A soft flap lies over the inlet of a pool robot's dirt basket. It lifts in the flow and falls shut when the pumps stop. This part clamps the flap's hinge edge.

- Datum: the flap's upper face, midway between its two holes.
- Flap: silicone, 1.5 mm thick, 168 mm long. Holes of 5.8 mm at ±50 mm along the hinge line; 7 mm of flap lies behind that line.
- Below each hole is a polypropylene boss, 6.2 mm across at its top, for a 2.9 mm thread-forming screw, 9.5 mm long, with a 5.5 mm head. The flap also lies on the inlet's rim, which is level with the bosses' tops and runs 1.4 mm in front of the bar. Behind the rim, nothing but the bosses props it.
- The screws must stay tight although silicone creeps.
- Flow: 7 litres a second at 1.9 m/s, which can put up to 13 N on the flap.
- Leaves and twigs pass close by; nothing should catch them.
- Chlorinated water.
- One per robot, 40,000 robots a year.

Screws that squeeze silicone soon work loose. So the bar has two spigots, 5.7 mm across and 1.5 mm long, that pass through the flap's holes and stand on the bosses. The screws then clamp plastic on plastic, and the rubber is only held in the gap. From below, the inlet's rim props it in front of the bar, but behind the rim it is barely held: a 6.2 mm boss under a 5.8 mm hole catches 0.2 mm of rubber all round, and a push on the flap's rear edge in rinsing can slip it down over the boss. So the basket's designer is asked to give each boss a rib on both sides, 4 mm long along the hinge line, 1.2 mm thick and level with the boss's top. The bar reaches over all four ribs, so the flap is held between them and the bar.

The bar is polypropylene, like the bosses, and is moulded between two plates. It is 140 mm long and 4 mm thick, so it holds the flap for 20 mm beyond each screw. Its 9 mm width gives each 5.5 mm head a full seat and makes a straight edge for the flap to bend over. Rounded corners and slightly sloping sides give twigs little to catch on.

The screw holes are 3.3 mm. If the flap passed all of its 13 N to the bar, each screw would hold about 7 N. Between the screws only the bar's own stiffness holds the flap down, and this sets its thickness. With polypropylene at 1,400 N/mm², 13 N spread along a bar only 2.2 mm thick would bow its middle up by about 2 mm if the screws hold its ends level, and by about 9 mm if they let them turn. That would open a slit under the hinge edge, where twigs can lodge. At 4 mm the bow is a sixth of that, about 0.4 mm or 1.5 mm, and the slit that is left can take only the thinnest twigs.

Through this bar, a 9.5 mm screw would reach only 4 mm into its boss. So the basket's designer is also asked for screws 13 mm long, which reach 7.5 mm; the holes in the bosses are deep enough for them. The model below shows neither the screws nor the bosses with their ribs. The bar's bowing between its screws is still to be tested in full flow.

The part in CadQuery (millimetres):

```python
"""Flap bar. Its two spigots pass through the flap, so that the screws clamp plastic, not rubber."""

import cadquery as cq

SIDES = (-1, 1)
FINE_DRAFT = 0.6
ST29 = (2.9, 2.3, 3.3, 6.2)
CLEAR = 2
FLAP_SCREW = (70, 50)

FLAP_THICK = 1.5
FLAP_EYE = 5.8
BAR_THICK = 4  # at 2.2, the flap's 13 N could bow the bar by 9 between its screws

screws = [(0, side * FLAP_SCREW[1]) for side in SIDES]

outline = cq.Sketch().rect(9, 2 * FLAP_SCREW[1] + 40).vertices().fillet(3)
bar = cq.Workplane("XY").placeSketch(outline).extrude(BAR_THICK, taper=2)

spigots = (
    cq.Workplane("XY")
    .workplane(invert=True)
    .pushPoints(screws)
    .circle((FLAP_EYE - 0.1) / 2)
    .extrude(FLAP_THICK, taper=FINE_DRAFT)
)

result = (
    bar.union(spigots)
    .faces(">Z")
    .workplane(origin=(0, 0, 0))
    .pushPoints(screws)
    .hole(ST29[CLEAR])
)
```
